Design the end of an arm link that holds the next link's hub. The datum is the hub's axis and lower end. The hub is 80 across and 114 tall and needs 2 mm of air at each end. Its pin is 40 mm below the hub and 48 above it. The arm's tube, 70 wide and 150 high, ends 110 mm behind the axis, centred at height 57.

The next link, 60 wide, swings 128 degrees to each side. A stop block, 25 thick, is screwed on behind the hub with two M6 at heights 35 and 79. A sprung friction pad, 10 mm across, presses on the hub's top, 37 mm behind the axis.

The joint bears 4.0 kN m, in any direction, on every weld. Two per machine, 120 a year.

With the jaws' middles 140 mm apart, 4.0 kN m puts 29 kN on each. When the next link stands sideways, this bends a jaw across its root. The throat lies 75 mm behind the axis, which clears hub and stop block by 10 mm. The upper jaw, 20 x 80 mm, then sees 29,000 x 75 / 21,300 = about 100 MPa.

Three plates welded together would put a weld exactly at that root. So the fork is one piece of S355, flame cut and milled, with 10 mm radii in the throat. The lower jaw is 25 thick, and the bridge behind is 35. The nose is rounded to a 40 mm radius, flush with the hub.

The upper jaw has an M12 hole whose tap drill guides pad and springs. Two M6 holes in the throat take the stop block. Both jaws are bored in line after the fork is welded to its tube, since the weld would shift them.

The model, in build123d:

```python
"""Elbow fork. Of one piece, so that no weld lies between its jaws; the pin's axis is z, and z = 0 is the fork's underside, 27 below the hub's lower end."""

from collections import namedtuple
from build123d import *

UP = (0, 0, 1)
DOWN = (0, 0, -1)
AFT = (-1, 0, 0)
LOW = (Align.CENTER, Align.CENTER, Align.MIN)
CUT = Mode.SUBTRACT
PITCH = {3: 0.5, 4: 0.7, 5: 0.8, 6: 1, 8: 1.25, 10: 1.5, 12: 1.75, 16: 2}  # ISO coarse threads
DRILL_POINT = 0.3  # length of a 118 degree point, in diameters
Bore = namedtuple("Bore", "at way d depth through pitch ream flat", defaults=(True, 0, False, False))


def tapped(at, way, thread, depth, through=True, flat=False):
    """A tapped hole; thread is a coarse size, or (diameter, pitch). A flat one has no drill point."""
    d, pitch = thread if isinstance(thread, tuple) else (thread, PITCH[thread])
    return Bore(at, way, d, depth, through, pitch, flat=flat)


def core_of(bore):
    """The tap drill, and how deep it goes."""
    return round(bore.d - bore.pitch, 1), bore.depth + (0 if bore.through else 1.5 if bore.flat else 1.7) * bore.pitch


PLATE_T = 20
Taper = namedtuple("Taper", "bore outside width cup roller rollers angle")
Pivot = namedtuple("Pivot", "hub z height bearing shoulder under")
BEARING_33008 = Taper(40, 68, 22, 18, 6.6, 22, 10.6)
ELBOW = Pivot(hub=80, z=1483, height=114, bearing=BEARING_33008, shoulder=61, under=25)  # a weld puts 41 kN on each bearing, of a static rating of 92
PIN_D = 40
PIN_JOURNAL = 48
HUB_GAP = 2
DRAG_PAD_L = 8
DRAG_SCREW = 12
LINK_Z = 1540
FORK_W, FORK_GAP, FORK_BRIDGE, FORK_R = 80, 75, 35, 10
ELBOW_BUFFER_SCREW = 22


def facing(at, way, x=None):
    """A place whose z points that way."""
    return Plane(origin=at, x_dir=x, z_dir=way).location


def peg(at, way, d, length, mode=Mode.ADD):
    with Locations(facing(at, way)):
        Cylinder(d / 2, length, align=LOW, mode=mode)


def drill(bores):
    for bore in bores:
        d, depth = core_of(bore) if bore.pitch else (bore.d, bore.depth)
        peg(bore.at, bore.way, bore.d, bore.depth, CUT)
        if not bore.through:
            with Locations(facing(bore.at, bore.way)):
                Cylinder(d / 2, depth, align=LOW, mode=CUT)
                if not bore.flat:
                    with Locations((0, 0, depth)):
                        Cone(d / 2, 0, DRILL_POINT * d, align=LOW, mode=CUT)


def hub_end(pivot):
    """The radius at which a drag pad presses on a hub's end."""
    return (pivot.hub + pivot.bearing.outside) / 4


def drag_holes(at, way, wall, past=0):
    """The tap drill's hole guides pad and springs, and the screw sits behind them. Into a bore it runs on past the wall."""
    screw = tapped(at, way, DRAG_SCREW, wall + HUB_GAP - DRAG_PAD_L - 1)
    return [Bore(at, way, core_of(screw)[0], wall + past), screw]


FORK_Z, FORK_JAW = ELBOW.z - HUB_GAP - ELBOW.under, ELBOW.under + ELBOW.height + 2 * HUB_GAP  # the fork's underside, and from there to its upper jaw
FORK_H = FORK_JAW + PLATE_T
FORK_HOLES = [*drag_holes((-hub_end(ELBOW), 0, FORK_H), DOWN, PLATE_T), *[tapped((-FORK_GAP, 0, LINK_Z - FORK_Z + z), AFT, 6, 12, False) for z in (-ELBOW_BUFFER_SCREW, ELBOW_BUFFER_SCREW)]]

with BuildPart() as fork:
    with BuildSketch():
        Rectangle(FORK_GAP + FORK_BRIDGE, FORK_W, align=(Align.MAX, Align.CENTER))
        Circle(FORK_W / 2)
    extrude(amount=FORK_H)
    with BuildSketch(Plane.XZ) as gap:
        with Locations((-FORK_GAP, ELBOW.under)):
            Rectangle(FORK_GAP + FORK_W, FORK_JAW - ELBOW.under, align=(Align.MIN, Align.MIN))
        fillet(gap.vertices().group_by(Axis.X)[0], FORK_R)
    extrude(amount=FORK_W / 2, both=True, mode=CUT)
    peg((0, 0, 0), UP, PIN_D, ELBOW.under, CUT)
    peg((0, 0, FORK_H), DOWN, PIN_JOURNAL, PLATE_T, CUT)
    drill(FORK_HOLES)

result = fork.part
```
